Make 4,000 a year of a propeller that lifts one corner of a small indoor drone and turns anticlockwise seen from above. It sits on a plain 1 mm steel shaft that stands 5 mm above the top of a 10.5 mm motor, and it must stay on by itself at 0.31 N of thrust, 48,000 rpm and 1.9 mN·m, with bursts of 2.3. Taking the motor's top as zero, a round duct surrounds it from -0.3 to 5.3 mm, its bore widening upward from 42 to 44 mm; nothing may rise above the duct, and the drone often strikes walls and furniture, which can press the duct in on the blades.

At 40 mm across, two blades keep about 1.3 mm from the duct at their tips. Nylon suits them: it flows into thin sections and bends in a strike where a stiffer plastic would chip.

The blades are 0.85 mm thick at 5.5 mm from the axis and 0.6 at the tip, with 0.35 mm edges, and they flare into the hub. Between the same two places their angle falls from about 34° to 9°, since the tip moves faster. At 48,000 rpm a 0.09 g blade centred at 11 mm pulls with 0.00009 x 0.011 x 5,027² = 25 N, about 6 MPa over a 4.5 mm² root.

The burst torque asks for 2.3 / 0.5 = 4.6 N of friction on the shaft. Three flats in the bore, 0.91 mm across, crush onto it over nearly the whole 5 mm hub; a plain tight bore would need a much closer tolerance. A cone leads the shaft in. The hub's side is straight, because both mould halves draw along it.

CAD program (build123d, mm):

```python
"""Propeller CCW."""

import functools
import math
from build123d import *

PROP_D, HUB_D, HUB_H, HUB_CROWN_R = 40, 4.7, 5, 1.2  # the hub is straight, since both halves of the mould draw along it
HUB_BORE, HUB_FLATS = 1.06, 0.91  # three flats in the bore crush on the motor's 1 mm shaft
EDGE_T = 0.35
BLADE = [
    (0.8, 1.5, 3.6, -1.4, 0.9, 2),
    (3, 3.2, 4.1, -1.3, 0.65, 1),
    (5.5, 4.8, 4.5, -1.1, 0.55, 0.85),
    (8, 6, 4.5, -0.8, 0.6, 0.8),
    (11, 6.7, 4, -0.7, 0.8, 0.75),
    (14, 6.4, 3.4, -0.8, 0.95, 0.7),
    (16.5, 5.3, 2.85, -1.2, 1.1, 0.7),
    (18.5, 3.8, 2.4, -1.6, 1.3, 0.65),
    (20.2, 1.9, 2.05, -2, 1.45, 0.6),
]
CAMBER = 0.05
UP = (Align.CENTER, Align.CENTER, Align.MIN)


def mean_line(row, share):
    """The point (y, z) of a blade row's cambered middle line, that share of the chord behind the leading edge."""
    _, y0, z0, y1, z1, _ = row
    return y0 + (y1 - y0) * share, z0 + (z1 - z0) * share + 4 * CAMBER * (y0 - y1) * share * (1 - share)


def aerofoil(row):
    span, y0, z0, y1, z1, thick = row
    steep = math.hypot(1, (z0 - z1) / (y0 - y1))
    shares, fullness = (0, 0.12, 0.35, 0.65, 1), (0, 0.7, 1, 0.85, 0)
    with BuildSketch(Plane.YZ.offset(span)) as section:
        with BuildLine():
            sides = []
            for side in (1, -1):
                line = [(*mean_line(row, s), side * steep * (EDGE_T + (thick - EDGE_T) * f) / 2) for s, f in zip(shares, fullness)]
                sides.append(Spline(*[(y, z + off) for y, z, off in line]))
            Line(sides[0] @ 0, sides[1] @ 0)
            Line(sides[0] @ 1, sides[1] @ 1)
        make_face()
    return section.sketch


@functools.cache
def make_propeller_ccw():
    with BuildPart() as blade:
        loft([aerofoil(row) for row in BLADE])
        Cylinder(PROP_D / 2, 4 * HUB_H, rotation=(0, 0, 180), mode=Mode.INTERSECT)
    with BuildPart() as propeller:
        with BuildSketch(Plane.XZ) as hub:
            Rectangle(HUB_D / 2, HUB_H, align=Align.MIN)
            fillet(hub.vertices().group_by(Axis.Y)[-1].sort_by(Axis.X)[-1], HUB_CROWN_R)
        revolve(axis=Axis.Z)
        with Locations(Rot(0, 0, 90), Rot(0, 0, 270)):
            add(blade.part)
        with BuildSketch():
            Circle(HUB_BORE / 2)
            RegularPolygon(HUB_FLATS / 2, 3, major_radius=False, mode=Mode.INTERSECT)
        extrude(amount=HUB_H, mode=Mode.SUBTRACT)
        # Lead-in for the shaft
        Cone(HUB_BORE / 2 + 0.3, HUB_BORE / 2 - 0.15, 0.45, align=UP, mode=Mode.SUBTRACT)
    return propeller.part


result = make_propeller_ccw()
```
